The drone's hollow wing is open at both tips. Close each one: 200 pieces a year, outdoors in sun and rain, with no load but the air.

Datum is the point midway between two 25 mm spars, which pass through your part at ±174 mm fore and aft. The skin's end there is about 400 mm long and 44 mm high, with rounded nose and tail. Your part lies against the flat backs of the clamps on the spars' ends. There is only 2 mm between those and the skin's edge.

Motor wires leave the wing here at 0, +96 and +140 mm (plus is toward the tail) and enter 18 mm ports in the rail just outside. They arrive at a slant and must not be pinched.

With 2 mm of depth and no load, this is a flat closing plate. I rout it from 1.5 mm ASA sheet, which stands sun and rain and needs no tool of its own. It must not go on a laser, which melts the edges of ASA and drives hydrogen cyanide out of it.

The outline follows the skin's own end, about 0.5 mm inside it all round, and measures 398 x 47 mm. The 44 mm of the brief is a round figure: the skin's end is domed, about 48 mm high in the middle and 42 mm where nose and tail begin. A plain 399 x 44 mm plate with 18 mm corners would leave only about 0.2 mm at nose and tail, its four corners would stick out past the skin by 1 to 2 mm, and a gap of about 1 mm would stay open along the middle of the belly. The plate's lower edge is about 1 mm fuller than its upper one, so each plate gets a pen mark at the top. Two 25.3 mm holes slip over the spars and locate it, and the clamps' flat backs give it a face to be glued to.

For the wires I cut slots 32 mm long and 18 mm high, not round holes. The slots are as high as the ports, and the extra 14 mm lies fore and aft, where the slanting bundles need it. Between the two rear slots 12 mm of plate remains.

CAD program (FreeCAD, mm):

```python
"""Tip plate."""

import FreeCAD as App
import Part
from FreeCAD import Vector

SIDES = (-1, 1)
SPAR_D = 25
SPAR_Y = 174
PORT_D = 18
RAIL_PORTS = (96, 140)
# y, z round the plate, 0.5 inside the skin's domed end: the ends of its parabolas, with each one's control point between them
OUTLINE = [(-199.7, 0), (-195.9, -19.6), (-184, -20.9), (-152.4, -24.2), (-2, -24.2), (147.9, -24.2), (181.9, -20.3), (194.8, -18.9), (198.6, 0),
           (194.8, 19.2), (181.1, 20.3), (145.4, 23.2), (0, 23), (-145.6, 22.7), (-182, 19.7), (-195.9, 18.6), (-199.7, 0)]
TIP_T = 1.5


def parabola(points):
    curve = Part.BezierCurve()
    curve.setPoles(points)
    return curve.toShape()


def slot(x, length, d):
    r = d / 2
    c = length / 2 - r
    return Part.Wire([
        Part.LineSegment(Vector(x - c, -r, 0), Vector(x + c, -r, 0)).toShape(),
        Part.Arc(Vector(x + c, -r, 0), Vector(x + c + r, 0, 0), Vector(x + c, r, 0)).toShape(),
        Part.LineSegment(Vector(x + c, r, 0), Vector(x - c, r, 0)).toShape(),
        Part.Arc(Vector(x - c, r, 0), Vector(x - c - r, 0, 0), Vector(x - c, -r, 0)).toShape(),
    ])


points = [Vector(y, z, 0) for y, z in OUTLINE]
edges = [parabola(points[k:k + 3]) for k in range(0, len(points) - 1, 2)]

# the two parabolas along the bottom run on smoothly, as one curve
a = (points[4] - points[3]).Length
b = (points[5] - points[4]).Length
bottom = Part.BSplineCurve()
bottom.buildFromPolesMultsKnots([points[2], points[3], points[5], points[6]], [3, 1, 3], [0, a, a + b], False, 2)
edges[1:3] = [bottom.toShape()]

plate = Part.Face(Part.Wire(edges)).extrude(Vector(0, 0, TIP_T))

holes = [Part.makeCylinder((SPAR_D + 0.3) / 2, TIP_T, Vector(s * SPAR_Y, 0, 0)) for s in SIDES]
for y in (0, *RAIL_PORTS):
    holes.append(Part.Face(slot(y, PORT_D + 14, PORT_D)).extrude(Vector(0, 0, TIP_T)))

result = plate.cut(holes)
Part.show(result)
```
